The left end of a tilting spray head needs a short shaft that carries it, takes in the drive's torque and shows its angle to a sensor. Distances run outward from the head's ear, a 10 mm aluminium wall with a 22 mm pilot bore 2 mm deep, four M3 threads on a 17 mm circle and a 3 mm dowel on the same circle, midway between two of the threads. A 25 × 37 × 7 bearing sits from 4 to 11 mm. A toothed pulley, 10 mm wide with a 10 mm bore and four matching holes, starts at 12.5 mm. A magnetic sensor faces the shaft's end from 27 mm and reads a magnet 6 mm across and 3 mm thick at a gap of 1.5 mm. Peak torque is 12 N·m. Forty a year, one per robot.

Pilot, bearing seat and pulley seat must share one axis, which makes this a turned part. It is 303 stainless: it doesn't rust in wet voids, and as it is hardly magnetic it leaves the magnet's field alone.

From the ear outward come a 22 mm pilot, the 25 mm bearing seat, a 28.5 mm flange that holds the bearing's inner ring, and a 10 mm nose for the pulley. The nose ends at 25.5 mm with a pocket for the magnet, which sets the 1.5 mm gap.

Four long M3 screws clamp pulley, trunnion and ear together. The dowel locks the trunnion's angle to the ear. If it alone took 12 N·m at 8.5 mm radius, it would carry 1,410 N, or 200 MPa in shear. The pulley has no dowel: the four screws carry its torque, about 350 N each. They stand in clearance holes, so they carry it by their grip alone, and at a friction of 0.15 that takes 2.4 kN of preload in each. Stainless A2-70 screws give about 1.6 kN, and the pulley would slip at about 8 N·m. The pulley must therefore get a dowel too. The trunnion's dowel hole runs right through, so a second stainless dowel, 3 × 12 mm, is glued 6 mm deep into its outer end and enters a 3 mm hole to be reamed in the pulley. Even alone it would carry the 1,410 N at 200 MPa, where stainless shears at about 350 MPa, and would press on the pulley's hole with 78 MPa. Steel screws of class 12.9 would grip hard enough, but their heads would stand less than 3 mm from the magnet and draw off some of its field.

CAD program (CadQuery, mm):

```python
"""Drive trunnion."""

import cadquery as cq

MAGNET_D = 6
MAGNET_H = 3
K5 = 0.005
BAY_X = 80
POD_W = 30
PLATE_X = BAY_X + POD_W
TILT_BEARING = (25, 37, 7)  # 6805
TILT_LIP, TRUNNION_PILOT, TRUNNION_PILOT_L, TRUNNION_PCD, TRUNNION_FLANGE, PULLEY_PILOT = 1, 22, 2, 17, 1.5, 10
TRUNNION_CLEAR = 3.2
TRUNNION_DOWEL = (3, 10)
ENCODER = (40, 16, 6)
HEAD_X = 77

TRUNNION_L = BAY_X + TILT_LIP + TILT_BEARING[2] + TRUNNION_FLANGE - HEAD_X

start = 0.2 - TRUNNION_PILOT_L
end = PLATE_X - ENCODER[2] - 1.5 - HEAD_X
shoulder = TRUNNION_L - TRUNNION_FLANGE
edge = 0.3

pilot_r = (TRUNNION_PILOT - 0.03) / 2
bearing_r = (TILT_BEARING[0] + K5) / 2
flange_r = (TILT_BEARING[0] + 3.5) / 2
pulley_r = (PULLEY_PILOT - 0.03) / 2
magnet_r = (MAGNET_D + 0.05) / 2

# Half the section along z, with the outer corners chamfered
section = [
    (0, start),
    (pilot_r - edge, start),
    (pilot_r, start + edge),
    (pilot_r, 0),
    (bearing_r - edge, 0),
    (bearing_r, edge),
    (bearing_r, shoulder),
    (flange_r - edge, shoulder),
    (flange_r, shoulder + edge),
    (flange_r, TRUNNION_L - edge),
    (flange_r - edge, TRUNNION_L),
    (pulley_r, TRUNNION_L),
    (pulley_r, end - edge),
    (pulley_r - edge, end),
    (magnet_r + edge, end),
    (magnet_r, end - edge),
    (magnet_r, end - MAGNET_H),
    (0, end - MAGNET_H),
]

result = (
    cq.Workplane("XZ")
    .polyline(section)
    .close()
    .revolve(360, (0, 0), (0, 1))
    .faces("<Z")
    .workplane(origin=(0, 0, 0))
    .polarArray(TRUNNION_PCD / 2, 45, 360, 4)
    .hole(TRUNNION_CLEAR)
    .pushPoints([(TRUNNION_PCD / 2, 0)])
    .hole(TRUNNION_DOWEL[0])
)
```
